A patient in a walking exoskeleton keeps his own shoes on, and each shoe must be held to the machine's foot plate as the leg swings. The holder lies across the plate under the instep, on 4 mm of rubber. It is held by four screws in 6 mm sleeves, 40 mm apart along the foot and 44 mm across. Above the shoe a 22 mm strap closes it. The strap's two buckles each sit on two 4 mm rivets, 12 mm apart along the foot. Shoes are about 85 mm wide there. On the outer side the ankle housing stands 60 mm from the shoe's centre line. The lower leg weighs 6 kg, or 59 N at rest. Shoes may be wet, and 200 holders are needed a year.

Shoes differ in height and shape, so the sides must bend to each one yet stand open while the foot goes in. Leather 4 mm thick bends, and stands up by itself once it is shaped over a last, and it needs no mould. Wet shoes would soften it and let it sag, so it is proofed with wax after shaping, edges and holes included, and not with grease, which would soften it too. The wax wears off, and must be renewed once water no longer beads on it.

The piece is a single strip, about 287 mm long when flat, that runs under the shoe and up both sides. No seam lies in the pull. The flaps stand 92 mm apart inside, and their outer faces are 50 mm from the centre line, which leaves 10 mm to the ankle housing.

Along the foot the strip is 92 mm wide at the sole, to spread the pull, and narrows to 44 mm at its ends. The flaps lean 30 degrees inward and 14 mm forward, to follow the instep. That leaves 58 mm between their ends, so they do not stand open for an 85 mm shoe: a helper must bend each one out by 14 mm while the foot goes in. Four 6 mm holes fit the sleeves. On the sleeves' flanges the screw heads stand 2 mm above the leather, and the leather lies 4 mm above the rubber, so a flat shoe would rest on its middle and on steel. The tread's designer is therefore asked for two more layers of 4 mm rubber, cut to the tread's outline, but with its notch for the heel stop 12 mm long instead of 32, or the heel would stand over a pit. One is glued on ahead of the strip and behind it, level with the leather. The other lies on top and also runs over the strip, unglued there and 72 mm wide between the flaps, with 14 mm holes round the heads; without it the ball of a small foot would come down on the strip. Rubber 6 mm high would only be level with the heads. These 8 mm stand 2 mm above them and give about 1 mm: a 100 kg patient's 981 N on 3000 mm² of heel is 0.33 MPa, which presses rubber of 4 MPa in by 8% of its 12 mm. The model still lacks these layers, and no patient may stand on the plate without them. The rivet holes lie 11 mm from each end, so they do not tear out.

CAD program (CadQuery, mm):

```python
"""Binding, drawn from the front: X across the foot from the shoe's centre line, Y up from the top of the rubber tread, Z forward."""

import math
import cadquery as cq

SHOE_Y = 78
BINDING_X = 52
BINDING_T = 4
BUCKLE_RIVETS = (-6, 6)
BUCKLE_REACH = 11
LIMITER = (6, 7, 0.8)  # sleeve, its length and its flange: squeezes binding and tread by an eighth
BINDING_SCREWS = [(BINDING_X + a, SHOE_Y + b) for a in (-20, 20) for b in (-22, 22)]

half = 36  # flat part of the sole, from the centre line
WIDTH = 92
BEND_R = 12  # radii are those of the middle of the sheet
WALL = 36
CURL_R, CURL_TURN, CURL_Z, CURL_WIDTH = 70, 30, 11, 62
END_RUN, END_Z, END_WIDTH = 16, 14, 44


def polar(r, degrees):
    return cq.Vector(r * math.cos(math.radians(degrees)), r * math.sin(math.radians(degrees)), 0)


def make_saddle():
    """Half of the sole with its upright wall."""
    inner, outer = BEND_R - BINDING_T / 2, BEND_R + BINDING_T / 2
    top = outer + WALL
    return (
        cq.Workplane("XY")
        .moveTo(0, 0)
        .lineTo(half, 0)
        .tangentArcPoint((half + outer, outer), relative=False)
        .lineTo(half + outer, top)
        .lineTo(half + inner, top)
        .lineTo(half + inner, outer)
        .tangentArcPoint((half, BINDING_T), relative=False)
        .lineTo(0, BINDING_T)
        .close()
        .extrude(WIDTH / 2, both=True)
    )


# The wall curls inwards over the foot, narrowing and moving forward
CURL_CENTRE = cq.Vector(half + BEND_R - CURL_R, BINDING_T / 2 + BEND_R + WALL, 0)


def curl_section(share):
    out = polar(1, CURL_TURN * share)
    z = CURL_Z * share
    width = WIDTH + (CURL_WIDTH - WIDTH) * share
    corners = [(1, -width / 2), (1, width / 2), (-1, width / 2), (-1, -width / 2)]
    return cq.Wire.makePolygon(
        [
            CURL_CENTRE + out * (CURL_R + side * BINDING_T / 2) + cq.Vector(0, 0, z + across)
            for side, across in corners
        ],
        close=True,
    )


def make_flap_end():
    """Straight end of the flap, with the holes where a buckle is riveted on."""
    origin = CURL_CENTRE + polar(CURL_R, CURL_TURN) + cq.Vector(0, 0, CURL_Z)
    plane = cq.Plane(origin=origin, xDir=polar(1, CURL_TURN + 90), normal=polar(1, CURL_TURN))
    rise = END_Z - CURL_Z
    return (
        cq.Workplane(plane)
        .polyline(
            [
                (0, -CURL_WIDTH / 2),
                (END_RUN, rise - END_WIDTH / 2),
                (END_RUN, rise + END_WIDTH / 2),
                (0, CURL_WIDTH / 2),
            ]
        )
        .close()
        .pushPoints([(END_RUN - BUCKLE_REACH, rise + across) for across in BUCKLE_RIVETS])
        .circle(4 / 2)
        .extrude(BINDING_T / 2, both=True)
    )


def make_binding():
    """Leather, shaped over a last and then proofed with wax, edges and holes included."""
    count = 7
    curl = cq.Solid.makeLoft([curl_section(k / count) for k in range(count + 1)])
    screws = (
        cq.Workplane("XZ")
        .pushPoints([(y - SHOE_Y, x - BINDING_X) for x, y in BINDING_SCREWS])
        .circle(LIMITER[0] / 2)
        .extrude(-BINDING_T)
    )
    return (
        make_saddle()
        .union(cq.Workplane(obj=curl))
        .union(make_flap_end())
        .mirror("YZ", union=True)
        .cut(screws)
    )


result = make_binding()
```
